- The fixed hub that carries the turning axle of a track's return roller, between two frame plates.
- Datum: centre of the hub, measured along its axis.
- Plates: inner faces at ±25, each 5 thick, with a 50.2 mm hole. They must stay 50 apart here.
- Bearings: two sealed 6004 (20 × 42 × 12), outer faces at ±36. Their outer rings stand still.
- Axle: 24 mm thick between the bearings, with shoulders at ±24.
- The track's drive lugs pass 33 mm from the axis.
- Worst load: 350 N downward, when reversing at full pull.
- Mud, water and grit outside.
- Quantity: 400 a year.

The load is light, so the neighbours' sizes and easy turning decide the shape. S235 hollow bar saves most of the drilling, and powder coat protects the outside.

The middle is 60 mm across and 50 long. Its shoulders keep the plates apart and leave 3 mm to the passing lugs. The ends are 49.9 mm, which drop into the plates' holes with 0.3 to spare, and run out to ±36.

Each bearing thus lies in the plane of its plate, and the load passes straight across almost without bending the hub. The seats are 41.99 mm, a light press for the standing rings, and leave a wall of almost 4 mm.

They are 12.2 deep for a 12 mm bearing, so the hub and the axle's shoulders don't squeeze the bearings against each other. The 36 mm bore between them clears the axle by 6 all round and leaves 3 mm shoulders.

CAD program (CadQuery, mm):

```python
"""Roller hub."""

import cadquery as cq

HUB_D = 50
HUB_HALF = 36
PLATE_IN = 25

HUB_SEAT, HUB_SEAT_L = 41.99, 12.2  # seat M7 of a 6004 bearing

hub = (
    cq.Workplane("XY")
    .cylinder(2 * PLATE_IN, 60 / 2)
    .faces("<Z or >Z")
    .edges()
    .chamfer(0.5)
    .union(cq.Workplane("XY").cylinder(2 * HUB_HALF, (HUB_D - 0.1) / 2))
)

for end in (">Z", "<Z"):
    hub = hub.faces(end).workplane(origin=(0, 0, 0)).cboreHole(36, HUB_SEAT, HUB_SEAT_L)

hub = hub.faces("<Z or >Z").edges().chamfer(0.5)

result = hub
```
